- Corner post, 1,700 mm high, of a clean-room cabinet; 60 a year.
- Datum: its inner upright edge, at the foot. Two inner faces, A and B, meet there.
- Rails 80 mm wide end on A at heights 0–80, 696–776 and 1,620–1,700, and on B at 0–80 and 1,620–1,700 (the 696 rail covers only the inner 40).
- Each rail end carries two M8 button-head screws, 20 from the edge and 20 from the rail's top and underside. Post or rail is lowered to join them; a 5 mm hexagon key then tightens the screws.
- A bracket needs M6 on B, 20 from the edge, at 756.
- Two doors, the heavier 17 kg, are screwed to the face opposite B, 20 from the edge; hinges at 194.5, 680.5, 949.5 and 1,465.5.
- The foot plate has M8 screws at (20, 60), (60, 20) and (60, 60); an M16 stud rises 40 mm at (40, 40).
- On two diagonal feet, 650 kg puts 3.2 kN on a post.

Rails, a bracket and four hinges all have to fix to one upright, most of them on lines 20 mm from its inner edge. Slotted 6063 profile, 80 mm square, has a slot on each of those lines. Screw heads and tapped bars slide in, so no hinge needs a drilled hole. I assume that the section with one corner rounded to 38 mm is stock; 60 posts a year don't justify a die.

The profile is sawn to 1,700 mm. Ten cross holes of 6.5 mm pass the 5 mm key, 5.8 across its corners, from the outer slots to the rails' screws. Six run square to face A and four square to B, which makes the post handed.

At the foot three of the four cores are tapped M8, 24 mm deep. The hollow middle, 28 mm square, leaves room for the M16 stud.

Strength isn't critical: 3.2 kN over roughly 2,500 mm² at the key holes is 1.3 MPa.

The model, in CadQuery:

```python
"""Right hand post."""

import cadquery as cq


def row(count, pitch, middle=0):
    return [middle + (k - (count - 1) / 2) * pitch for k in range(count)]


FRAME_Z, FRAME_HEIGHT = 110, 1700
CELL, POST, POST_RADIUS = 40, 80, 38
SLOT_MOUTH, SLOT_LIP, SLOT_WIDTH, SLOT_DEPTH, CORE_D, CORE_TAP, KEY_HOLE = 8.2, 4.3, 20, 12.2, 6.8, 24, 6.5
FRAME_TOP = FRAME_Z + FRAME_HEIGHT
LINTEL_Z = FRAME_TOP - POST
WAIST_Z = 806
CORES = [(x, y) for x in row(2, CELL) for y in row(2, CELL)]
FOOT_PLATE_SCREWS = CORES[1:]


def profile(length):
    """Slotted aluminium section of 2 by 2 cells, along z and centred on the origin."""
    section = (
        cq.Workplane("XY")
        .box(POST, POST, length)
        .edges("|Z and (not >XY)")
        .fillet(2)
        .edges(">XY")
        .fillet(POST_RADIUS)
    )

    flank = [(SLOT_MOUTH / 2, 1), (SLOT_MOUTH / 2, -SLOT_LIP), (SLOT_WIDTH / 2, -SLOT_LIP), (SLOT_WIDTH / 2, -7), (4.8, -SLOT_DEPTH)]
    slot = (
        cq.Workplane("XY")
        .polyline(flank[::-1] + [(-x, y) for x, y in flank])
        .close()
        .extrude(length / 2, both=True)
    )
    # no slots in the two cell faces at the round corner
    for x, angles in ((-CELL / 2, (0, 90, 180)), (CELL / 2, (90, 180, 270))):
        for angle in angles:
            section = section.cut(slot.translate((x, POST / 2, 0)).rotate((0, 0, 0), (0, 0, 1), angle))

    bores = cq.Workplane("XY").pushPoints(CORES).circle(CORE_D / 2).extrude(length / 2, both=True)
    cavity = (
        cq.Workplane("XY")
        .box(14, POST - 7, length)
        .union(cq.Workplane("XY").box(POST - 7, 14, length))
        .union(cq.Workplane("XY").box(28, 28, length))
    )
    return section.cut(bores).cut(cavity)


def cross_holes(plane, at):
    return cq.Workplane(plane).pushPoints(at).circle(KEY_HOLE / 2).extrude(POST / 2, both=True)


hand = 1

middle = FRAME_Z + FRAME_HEIGHT / 2
rails = [(-CELL / 2, z - middle) for level in (FRAME_Z, LINTEL_Z) for z in row(2, CELL, level + CELL)]
deck_rail = [(-CELL / 2, z - middle) for z in row(2, CELL, WAIST_Z + CELL)]

tapped_ends = (
    cq.Workplane("XY", origin=(0, 0, -FRAME_HEIGHT / 2))
    .pushPoints(FOOT_PLATE_SCREWS)
    .circle(8 / 2)
    .extrude(CORE_TAP)
)

result = (
    profile(FRAME_HEIGHT)
    .cut(tapped_ends)
    .cut(cross_holes("YZ", rails + (deck_rail if hand > 0 else [])))
    .cut(cross_holes("XZ", rails + (deck_rail if hand < 0 else [])))
)
```
